A push solenoid that taps a phone has to hang beside a moving carriage, and this part joins the two. The datum is the carriage's upright seat, midway between two M3 threaded inserts 28 mm apart on a level line. The seat lies in a way 37.4 mm wide and 3 mm deep. The solenoid's flat back stands 9.5 mm out from the seat and is 15 mm wide. It has M3 threads 6 and 21 mm below the inserts' line, in a 1.5 mm steel wall with the coil 0.5 mm behind it. A solder tag, 0.3 mm thick with a 3 mm neck, goes under the lower screw's head and leaves sideways. A fixed bar passes 10 mm above the inserts' line. The plunger's axis is 18.5 mm from the seat and kicks upward with 7 N. Its height must be adjustable by 1.5 mm each way, from the open side. One a year.

The kick makes a moment of 7 x 18.5 = 130 N mm on the seat. Two wings, 12 mm high and 4 mm thick, fit the carriage's way and take it; at their roots the stress is about 2 MPa, so solid printed ABS is enough. Upright slots in the wings give the 1.5 mm of adjustment each way, with the screws driven from the open side.

Between the wings a 17 mm wide block steps out 9.5 mm to the solenoid. Below it only a 5 mm plate continues, down past the lower screw. Both solenoid screws go in from behind, through counterbores that leave 4.5 mm under the head. An M3 x 6 then ends flush with the 1.5 mm steel wall and stays off the coil. The lower counterbore has a shallow bed for the solder tag, open to one side. The part prints on the top of its wings.

The model, in OpenSCAD:

```openscad
// Stylus bracket. Origin on the top edge of the face that carries the solenoid.

$fn = 96;
eps = 0.01;

M3_CLEAR = 3.4;
M3_HEAD_ROOM = 6;
TIP_SET = 1.5;
BRIDGE_X = -22;
STYLUS_X = 22;
SOLENOID_Z = 48;
SOLENOID_BACK = 9;
SOLENOID_HOLES = [5, 20];  // M3
BRACKET_W = 17;
BRACKET_T = 5;
BRACKET_BOTTOM = 43;
BRACKET_KNEE = 58;
BRACKET_TOP = 80;
WING_SPAN = 37;
WING_H = 12;
WING_T = 4;
BRACKET_PITCH = 28;
BRACKET_SEAT = 25.5;
BRACKET_PLAY = 0.2;
BRACKET_GRIP = 4.5;
TAG_T = 0.3;
TAG_W = 3;

back = BRIDGE_X + BRACKET_SEAT - STYLUS_X + SOLENOID_BACK;
holes = [for (z = SOLENOID_HOLES) [0, SOLENOID_Z + z - BRACKET_TOP]];
room = M3_HEAD_ROOM / 2 + BRACKET_PLAY;

// A profile in y and z, extruded from x0 to x1.
module along_x(x0, x1) {
    translate([x0, 0, 0])
        rotate([90, 0, 90])
            linear_extrude(x1 - x0)
                children();
}

// A block across the bracket's width, from x0 to the front and from z0 to the top.
module web(x0, z0) {
    translate([x0, -BRACKET_W / 2, z0])
        cube([-x0, BRACKET_W, -z0]);
}

module slot(length, width) {
    hull()
        for (y = [-length / 2, length / 2])
            translate([0, y])
                circle(d = width);
}

difference() {
    union() {
        web(-BRACKET_T, BRACKET_BOTTOM - BRACKET_TOP);
        web(back, BRACKET_KNEE - BRACKET_TOP);

        // two wings, slotted to set the tip's gap from the open side
        along_x(back, back + WING_T)
            translate([0, -WING_H / 2])
                difference() {
                    square([WING_SPAN, WING_H], center = true);
                    for (y = [-BRACKET_PITCH / 2, BRACKET_PITCH / 2])
                        translate([y, 0])
                            slot(2 * TIP_SET, M3_CLEAR);
                }
    }

    for (p = holes) {
        along_x(back - eps, eps)
            translate(p)
                circle(d = M3_CLEAR);
        along_x(back - eps, -BRACKET_GRIP)
            translate(p)
                circle(room);
    }

    // the solder tag's bed
    along_x(TAG_T - BRACKET_GRIP - BRACKET_T, TAG_T - BRACKET_GRIP)
        translate(holes[0]) {
            circle(room);
            translate([0, -TAG_W / 2 - BRACKET_PLAY])
                square([BRACKET_W, TAG_W + 2 * BRACKET_PLAY]);
        }
}
```
